Each sprung drive wheel of a mobile robot hangs on a slider that runs on two upright 12 mm posts, and this part ties the posts' tops together and closes the springs in. Measured from the chassis plate's top, midway between the posts: the post tops lie at 124 mm, 45 mm to either side, with M6 threads; the plate has M5 threads 86 mm out along the same line and 9 mm to either side of it. The slider reaches 62 mm each way, and its top moves between 64 and 94 mm. A rubber buffer, 30 mm long with an M8 stud, must hang midway to stop it at the top. Each spring pushes up with 100 N at most, the buffer with 300 N. One flat splash sheet is bonded to it toward the wheel and one toward the robot's middle, where a battery drawer passes 24 mm from the posts' line. 1,000 a year.

A hat-shaped bracket does all of it in one piece: its top joins posts and buffer, its legs reach the chassis, and its open sides have straight edges for the splash sheets. It is laser-cut from 3 mm steel, folded four times, feet first, and powder-coated.

The top's underside lies at 124 mm, flush on the posts, so the buffer's tip sits at 94 mm, where the slider must stop. The legs are 136 mm apart inside, which leaves the slider 6 mm at each end.

The springs push close to the post screws and hardly bend the sheet. The buffer pushes in the middle of a 90 mm span: 300 × 90/4 = 6.8 N m. Across the 9 mm stud hole the 36 mm strip keeps a section modulus of 40 mm³, so the stress is 167 MPa even if the posts give no clamping. Yield is 235 MPa. The 36 mm width leaves 6 mm to the drawer for the splash sheet. Two M5 screws in each foot hold the legs down.

CAD program (FreeCAD, mm):

```python
"""Suspension bridge."""

import FreeCAD as App
import Part
from FreeCAD import Vector

CLEARANCE = {3: 3.4, 4: 4.5, 5: 5.5, 6: 6.6, 8: 9, 12: 12.5}
SEAT_WASHER = (24, 13, 2.5)
SKIRT_Z = 118


def corners(dx, dy, x=0, y=0):
    return [(x + i * dx / 2, y + j * dy / 2) for j in (-1, 1) for i in (1, -1)]


TRAVEL = 15
CARRIER_H = 60
POST_PITCH = 90
STOP_RING = (22, 4)
SPRING = dict(wire=1.8, outer=19, active_coils=10, free_length=75, fitted_length=42.5)  # 2.1 N/mm
BRIDGE_W, BRIDGE_SPAN, BRIDGE_T, BRIDGE_FOOT = 36, 142, 3, 24
BRIDGE_SCREWS = corners(18, BRIDGE_SPAN + 30)
WING_Z = SKIRT_Z + STOP_RING[1] + TRAVEL
SPRING_Z = WING_Z + CARRIER_H + SEAT_WASHER[2]
POST_L = SPRING_Z + SPRING["fitted_length"] - SKIRT_Z


def holes(z, points, d, depth):
    """Holes that go from the level z down into the piece."""
    return [Part.makeCylinder(d / 2, depth, Vector(x, y, z - depth)) for x, y in points]


def rounded(points, radii):
    """A closed outline with square corners, each rounded to its radius (0 leaves it sharp)."""
    edges, starts, ends = [], [], []
    for k, (p, r) in enumerate(zip(points, radii)):
        u = (points[k - 1] - p).normalize()
        v = (points[(k + 1) % len(points)] - p).normalize()
        starts.append(p + u * r)
        ends.append(p + v * r)
    for k, (p, r) in enumerate(zip(points, radii)):
        edges.append(Part.LineSegment(ends[k - 1], starts[k]).toShape())
        if r:
            centre = starts[k] + ends[k] - p
            middle = centre + (p - centre).normalize() * r
            edges.append(Part.Arc(starts[k], middle, ends[k]).toShape())
    return Part.Wire(edges)


def hat(x, span, height, foot, t):
    """The section of a bracket that stands on two outward feet; span and height are taken outside."""
    a = span / 2
    section = [
        # y, z, radius
        (a + foot, t, 0),
        (a, t, t),
        (a, height, 2 * t),
        (-a, height, 2 * t),
        (-a, t, t),
        (-a - foot, t, 0),
        (-a - foot, 0, 0),
        (-a + t, 0, 2 * t),
        (-a + t, height - t, t),
        (a - t, height - t, t),
        (a - t, 0, 2 * t),
        (a + foot, 0, 0),
    ]
    return Part.Face(rounded([Vector(x, y, z) for y, z, r in section], [r for y, z, r in section]))


bridge = hat(-BRIDGE_W / 2, BRIDGE_SPAN, POST_L + BRIDGE_T, BRIDGE_FOOT, BRIDGE_T).extrude(Vector(BRIDGE_W, 0, 0))
bridge = bridge.cut(
    holes(POST_L + BRIDGE_T, [(0, -POST_PITCH / 2), (0, POST_PITCH / 2)], CLEARANCE[6], BRIDGE_T)
    + holes(POST_L + BRIDGE_T, [(0, 0)], CLEARANCE[8], BRIDGE_T)
    + holes(BRIDGE_T, BRIDGE_SCREWS, CLEARANCE[5], BRIDGE_T)
)

result = bridge
Part.show(result)
```
